On a milling spindle that turns at up to 1,500 rpm, a lock nut presses the nose roller bearing's inner ring down its 1:12 taper from some distance above, and this part passes on that push. Measured up from the ring's upper face, the spindle is 100 mm across for 173 mm, then carries an M100x2 thread and its relief, and the nut's flat face stands at 182 mm; the inner ring is 119 mm across outside with its rollers beyond that, and the quill around them is bored 133 mm. The part sees the nut's clamping force but none of the cut's, runs in a closed, greased space, must not spoil a limit of 0.015 mm on the runout of the tool taper, and is needed 60 times a year.

The push has to arrive square, because a skewed end would press the bearing's ring crookedly onto its taper and show up as runout. So the spacer is a plain C45 sleeve, turned from tube, bored from both ends, and ground parallel on its two faces to 182 mm.

The bore is 100.1 mm, which slides over the 100 mm spindle and its thread with 0.05 mm a side. The outside is 113 mm. That keeps the whole end face on the inner ring, 3 mm inside its edge and clear of the rollers, and leaves 10 mm to the quill's bore. The wall is then 6.45 mm. A plain round sleeve with no holes or flats also stays balanced at 1,500 rpm. All four edges have 0.5 mm chamfers.

The part in CadQuery (millimetres):

```python
"""Long spacer."""

import cadquery as cq

SLIP = 0.1  # spacers on their shafts
NN3020 = (100, 150, 37, 10, 32)  # two rows of rollers, bore tapered 1:12
NUT_M100 = (100, 2, 130, 22)
ACCESS_Z = -50
NOSE_Z = (-340, -297)
HALF_RING_Z = (NOSE_Z[1], -285)
ABUTMENT_RING_Z = (HALF_RING_Z[1], -280)
NOSE_BEARING_Z = (ABUTMENT_RING_Z[1], ABUTMENT_RING_Z[1] + NN3020[2])
NOSE_NUT_Z = ACCESS_Z - NUT_M100[3] / 2  # the nut's lower face, half its width below its middle
LONG_SPACER_D = 113
inside = NN3020[0] + SLIP
outside = LONG_SPACER_D
height = NOSE_NUT_Z - NOSE_BEARING_Z[1]
edge = 0.5

ring = (
    cq.Workplane("XY")
    .circle(outside / 2)
    .circle(inside / 2)
    .extrude(height)
    .edges("%CIRCLE")
    .chamfer(edge)
)

result = ring
```
